Each tail blade of a model helicopter turns about its own length to change pitch. This part joins blade, bearings and control link.

Datum: tail shaft axis, z outward along the blade, x toward the trailing edge.

- A 3 mm hub journal runs from z = 3.5 to 12.8, closed by an M2 screw with a 3.8 mm head.
- On it: two ball bearings 3 x 6 x 2.5 mm, a thrust bearing 3 x 6 x 2.8 mm and a 0.5 mm spacer.
- Blade root: 2.5 mm thick, 7.6 mm wide, M2 bolt at z = 19, along y. It may swing back on the bolt.
- Control ball at x = -8.3, z = 3.7, on an M2 thread-forming stud along z, 2.8 mm from centre to shoulder, with 4 mm of thread.
- Pitch range 29 degrees each way.
- At 11,440 rpm blade and bolt pull outward with about 120 N.
- Grass strikes are common. 10,000 a year.

The pull of 120 N must reach the thrust bearing. A rib 1 mm thick, at z = 6 to 7, does that: the inner bearing sits behind it, and thrust bearing, spacer and outer bearing in front. In shear the rib sees 120 / (π x 6 x 1) = 6.4 MPa.

These outer parts have to go in from the blade's end, so a 6.3 mm mouth runs between the two cheeks. It thins them to about 1.1 mm at the bolt. Pressure there is 120 / (2 x 1.1 x 2) = 27 MPa, which glass-filled nylon carries.

At their edges, beside the mouth, the cheeks stand 2.6 mm apart, so the root can swing back when it hits grass. A short arm on the leading side holds the ball stud. It is 4.1 mm thick, enough for the whole thread, which the stud forms in a 1.7 mm pilot.

At 10,000 a year moulding gives this shape without machining. Bearing seats are 5.96 mm for a light press.

The model, in build123d:

```python
"""Tail grip. Along z from the middle of the hub; the pitch arm leads, at -x."""

import math
from build123d import *

DRAFT = 0.7
LEAD_IN = 0.3  # the chamfer at the mouth of a seat
SHAFT_BEARING = (3, 6, 2.5)
THRUST_BEARING = (3, 6, 2.8)
M2_PILOT = 1.7
LEVER_W = 4.6
TAIL_RIB = 1
RIB_BORE = 4.8
GRIP_SPACER = (4.8, 3.1, 0.5)
GRIP_STACK = 2 * SHAFT_BEARING[2] + THRUST_BEARING[2] + GRIP_SPACER[2]
TAIL_GRIP_D = 8.6
TAIL_BOLT = 19
TAIL_FORK = 14.2
TAIL_CHEEK = 4.2
TAIL_BLADE_GAP = 2.6
TAIL_GRIP_START = 3.5
TAIL_ARM = 8.3
TAIL_ARM_Z = 6.5
TAIL_ARM_T = 4.1
TAIL_HUB_END, TAIL_MOUTH, TAIL_MOUTH_Z = TAIL_GRIP_START + TAIL_RIB + GRIP_STACK, 6.3, TAIL_BOLT + 4  # the bearings go in between the cheeks
X, Y, Z = Vector(1, 0, 0), Vector(0, 1, 0), Vector(0, 0, 1)
CUT = Mode.SUBTRACT


def outline(corners):
    """A face through corners (a, b) or (a, b, radius)."""
    points, spans, edges = [Vector(c[0], c[1]) for c in corners], [], []
    for k, (corner, here) in enumerate(zip(corners, points)):
        radius = corner[2] if len(corner) > 2 else 0
        back, ahead = (points[k - 1] - here).normalized(), (points[(k + 1) % len(points)] - here).normalized()
        half = math.radians(back.get_angle(ahead)) / 2
        reach, rise = radius / math.tan(half), radius / math.sin(half) - radius
        spans.append((here + back * reach, here + (back + ahead).normalized() * rise, here + ahead * reach) if radius else (here,))
    for span, following in zip(spans, spans[1:] + spans[:1]):
        if len(span) == 3:
            edges.append(Edge.make_three_point_arc(*span))
        if (following[0] - span[-1]).length > 1e-6:
            edges.append(Edge.make_line(span[-1], following[0]))
    return Face(Wire(edges))


def oblong(a0, a1, b0, b1, radius=0):
    return outline([(a0, b0, radius), (a1, b0, radius), (a1, b1, radius), (a0, b1, radius)])


def both_sides(half):
    """Corners mirrored about a = 0."""
    return half + [(-c[0], *c[1:]) for c in half[::-1] if c[0]]


def lozenge(start, end, d_start, d_end=None):
    """Two circles and their common tangents."""
    p, q, r, s = Vector(*start), Vector(*end), d_start / 2, (d_end or d_start) / 2
    way = (q - p).normalized()
    left, right = (way.rotate(Axis.Z, side * math.degrees(math.acos((r - s) / (q - p).length))) for side in (1, -1))
    return Face(Wire([Edge.make_three_point_arc(p + left * r, p - way * r, p + right * r), Edge.make_line(p + right * r, q + right * s),
                      Edge.make_three_point_arc(q + right * s, q + way * s, q + left * s), Edge.make_line(q + left * s, p + left * r)]))


def several(things):
    return things if isinstance(things, list) else [things]


def slab(faces, axis, start, end, mode=Mode.ADD, taper=0):
    """Extrudes a face, or a list of them, from start to end along x, y or z; their a and b are the two other axes, in order."""
    way, plane = {"x": (X, Plane.YZ), "y": (Y, Plane.XZ), "z": (Z, Plane.XY)}[axis]
    placed = [Pos(way * start) * plane.location * face for face in several(faces)]
    extrude([face if face.normal_at().dot(way) * (end - start) > 0 else -face for face in placed], abs(end - start), taper=taper, mode=mode)


def peg(at, along, d, length, mode=Mode.ADD, taper=0):
    """A round boss that stands on a point, or on each of a list of them."""
    planes, narrow = [Plane(point, z_dir=along) for point in several(at)], d / 2 - length * math.tan(math.radians(taper))
    add([Solid.make_cone(d / 2, narrow, length, plane) if taper else Solid.make_cylinder(d / 2, length, plane) for plane in planes], mode=mode)


def hole(at, along, d, depth):
    peg(at, along, d, depth, CUT)


def lead_in(at, along, d):
    peg(at, along, d + 2 * LEAD_IN, LEAD_IN + 0.1, CUT, taper=45)


def seat(at, along, d, depth):
    """A bore with a lead-in."""
    hole(at, along, d, depth)
    lead_in(at, along, d)


def spun(profile, mode=Mode.ADD):
    """Revolves corners (radius, z) about z."""
    revolve(Plane.XZ.location * outline(profile), Axis.Z, mode=mode)


with BuildPart() as grip:
    spun([(0, TAIL_GRIP_START), (TAIL_GRIP_D / 2 - 0.5, TAIL_GRIP_START), (TAIL_GRIP_D / 2, TAIL_GRIP_START + 0.5), (TAIL_GRIP_D / 2, TAIL_FORK), (0, TAIL_FORK)])
    for side in (-1, 1):
        slab(outline(both_sides([(3.6, TAIL_FORK - 3), (3.6, TAIL_BOLT + 3.6, 3.5)])), "y", 0, side * TAIL_CHEEK, taper=2)
    slab(lozenge((-TAIL_ARM, 0), (-2, 0), LEVER_W, 3), "z", TAIL_ARM_Z, TAIL_ARM_Z + TAIL_ARM_T)
    slab(oblong(-5, 5, TAIL_FORK, 25), "y", -TAIL_BLADE_GAP / 2, TAIL_BLADE_GAP / 2, CUT)
    hole((0, 0, TAIL_GRIP_START), Z, RIB_BORE, GRIP_STACK)
    seat((0, 0, TAIL_GRIP_START), Z, SHAFT_BEARING[1] - 0.04, SHAFT_BEARING[2])
    hole((0, 0, TAIL_GRIP_START + SHAFT_BEARING[2] + TAIL_RIB), Z, SHAFT_BEARING[1] - 0.04, 20)
    peg((0, 0, TAIL_MOUTH_Z), -Z, TAIL_MOUTH, TAIL_MOUTH_Z - TAIL_HUB_END, CUT, taper=DRAFT)
    hole((0, -5, TAIL_BOLT), Y, 2.1, 10)
    hole((-TAIL_ARM, 0, TAIL_ARM_Z), Z, M2_PILOT, TAIL_ARM_T)

result = grip.part
```
